- Rear shaft of a wagon's chain floor: two sprockets on it turn the chains back.
- Datum: middle of the shaft.
- Sprockets: centred at ±470 mm, bore 40 mm with a 12 × 8 mm keyway; each hub reaches from 440 to 481 mm. Slats join the two chains, so the teeth of both must stand at the same angle.
- Bearings: flange units, bore 40 mm, seated at ±518 mm. Their inner rings end at ±569 mm and are locked by grub screws.
- Sprockets slide on from the ends.
- Load: if the return run jams, each strand pulls 8.2 kN, so 16.3 kN on each sprocket. Speed about 2 rpm.
- Damp, dusty feed nearby.
- One per wagon, 150 a year.

Each sprocket sits 67 mm inboard of its bearing's balls. 16.3 kN there gives 1.09 kNm. With a 5 mm deep keyway the 40 mm section has about 5,360 mm³ left, so the stress is 203 MPa. C45 yields above 300 MPa, and since nothing is welded to the shaft, its carbon does no harm.

I saw bright bar to 1,146 mm, which lets each end stand 4 mm past its bearing ring. It is ground to 39.96 mm over its whole length, without shoulders: hubs and bearings slide on from either end, and grub screws hold them in place. The ends have a small lead-in chamfer.

Two 56 mm keyways are milled in one setting and face the same way, which keeps the sprockets' teeth in line and the slats square. The shaft is oiled, not painted, because of the fits.

CAD program (OpenSCAD, mm):

```openscad
// Chain idler shaft.

$fn = 96;

SIDES = [1, -1];
KEY = [12, 8, 5];  // DIN 6885 for a 40 shaft: width, height, depth
SHAFT_PLAY = 0.04;
LEAD_IN = 0.4;
KEY_L = 56;
TAKE_UP_T = 15;
BODY_X = 500;
BODY_T = 3;
CHAIN_X = 470;

SKIN_X = BODY_X + BODY_T;
IDLER_KEYS = [for (s = SIDES) s * (CHAIN_X - 10)];
d = 40;
start = -SKIN_X - TAKE_UP_T - 55;
end = SKIN_X + TAKE_UP_T + 55;
r = (d - SHAFT_PLAY) / 2;

module slot(a, b, width) {
    hull()
        for (p = [a, b])
            translate(p) circle(d = width);
}

// Mills the seat of a key, which faces +x, with its middle at z.
module keyway(d, z) {
    width = KEY[0];
    depth = KEY[2];
    half = (KEY_L - width) / 2;
    translate([d / 2 - depth, 0, 0])
        rotate([90, 0, 90])
            linear_extrude(d)
                slot([0, z - half], [0, z + half], width);
}

difference() {
    rotate_extrude()
        polygon([
            [0, start], [r - LEAD_IN, start], [r, start + LEAD_IN],
            [r, end - LEAD_IN], [r - LEAD_IN, end], [0, end]
        ]);
    for (z = IDLER_KEYS)
        keyway(d, z);
}
```
